Inside the handle of a tube flaring tool, a small sprung plunger must stop at a set depth, and this pin is what stops it. Distances are from the axis of a 9.95 mm shaft, which has a reamed 2.5 mm hole straight across for the pin. The plunger runs parallel to the shaft, 9 mm away. It is 5.8 mm in diameter with a neck of 3.2 mm, and its upper shoulder must land on the pin without the neck rubbing. The handle drops over the pin with a slot 4 mm wide. The spring pushes with only about 4 N, but once the feed has let go, the shoulder lands again at every turn of the handle. We make 4,000 tools a year, with one pin in each.

The load is small but the landing is repeated, so wear matters more than strength. The pin is turned from 16MnCr5, case hardened, and ground on shank and shoulder.

Its head reaches 7.1 mm from the shaft's axis. The plunger's shoulder begins at 6.1 mm and its neck at 7.4 mm, so the two overlap by 1 mm and the neck stays 0.3 mm clear.

The head is 3.5 mm across, which leaves 0.25 mm on each side in the slot. It also sets the depth: the pin is pressed in until the head meets the shaft, and no gauge is needed.

The shank is 2.52 mm in the 2.5 mm hole. That is 0.8% of its diameter, a heavy press fit for so thin a pin, so it goes in under an arbor press. It is 7 mm long, so it ends inside the shaft. A short taper starts it.

CAD program (OpenSCAD, mm):

```openscad
// Plunger pin. The origin is under the head.

$fn = 96;

BREAK = 0.3;
EDGE = 0.5;
SHAFT_D = 9.95;
PIN_D = 2.52;
PIN_L = 7;
PIN_HEAD_D = 3.5;
PIN_REACH = 7.1;
PIN_HEAD_H = PIN_REACH - SHAFT_D / 2;

r = PIN_D / 2;
head = PIN_HEAD_D / 2;

rotate_extrude()
    polygon([
        [0, -PIN_L],
        [r - BREAK / 2, -PIN_L],
        [r, EDGE - PIN_L],
        [r, 0],
        [head, 0],
        [head, PIN_HEAD_H],
        [0, PIN_HEAD_H],
    ]);
```
